- Holds the two cable sockets of a laboratory robot on the back of its granite base.
- The granite's face is vertical, 50 mm high, and starts 5 mm above the table. Two M6 threaded inserts lie at its mid-height, 21 mm apart.
- The socket bodies have M16 x 1 and M12 x 1 threads. Their nuts measure 19 and 15 mm across flats, and the plugs 19 and 15 mm in diameter.
- The sockets face sideways, along the granite, so that the plugs don't stick out behind the rig.
- Each body reaches 7 mm behind the panel, with wires soldered to it.
- Load: plugs pushed in and screwed up by hand.
- The bracket must stay clear of the table.
- Dry indoor use; 2 a year.

Two faces at right angles are needed, one on the granite and one for the sockets. One bend in 2 mm sheet gives both. 5052-H32 takes the 2 mm inside radius without cracking, and laser cutting needs no tool for two pieces.

The bracket is 44 mm high, so it stays within the 50 mm face. The socket holes are 16.3 and 12.3 mm, set one above the other and 21.5 mm apart. The nuts' corners reach 11.0 and 8.7 mm, so they clear each other by just under 2 mm.

The socket axes stand 22 mm out from the granite. The larger nut then comes no nearer than 11 mm, while an M6 cap head on the sheet ends at 8 mm. The nearer screw hole lies 15 mm from the socket face, which keeps it well out of the bend and leaves room for the wires.

The model, in CadQuery:

```python
"""Socket bracket."""

import cadquery as cq

CLEAR = {2: 2.2, 2.5: 2.7, 3: 3.4, 4: 4.5, 5: 5.5, 6: 6.6, 8: 9}
PANEL_T, PANEL_BEND, PANEL_H, PANEL_FOOT, PANEL_OUT = 2, 2, 44, 46, 36
PANEL_SCREWS = (-15, -36)
SOCKET_Y = 22
SOCKET_PLAY = 0.3
SIGNAL_D = 16
SIGNAL_Z = 9.5
POWER_D = 12
POWER_Z = -12
SOCKETS = ((SIGNAL_D, SIGNAL_Z), (POWER_D, POWER_Z))

bracket = (
    cq.Workplane("XY")
    .polyline([(-PANEL_FOOT, 0), (0, 0), (0, PANEL_OUT), (-PANEL_T, PANEL_OUT),
               (-PANEL_T, PANEL_T), (-PANEL_FOOT, PANEL_T)])
    .close()
    .extrude(PANEL_H / 2, both=True)
    .edges(">X and <Y")
    .fillet(PANEL_BEND + PANEL_T)
    .edges(cq.selectors.NearestToPointSelector((-PANEL_T, PANEL_T, 0)))
    .fillet(PANEL_BEND)
)

bracket = bracket.cut(
    cq.Workplane("XZ")
    .pushPoints([(x, 0) for x in PANEL_SCREWS])
    .circle(CLEAR[6] / 2)
    .extrude(-PANEL_T)
)
for d, z in SOCKETS:
    bracket = bracket.cut(
        cq.Workplane("YZ")
        .center(SOCKET_Y, z)
        .circle((d + SOCKET_PLAY) / 2)
        .extrude(-PANEL_T)
    )

result = bracket
```
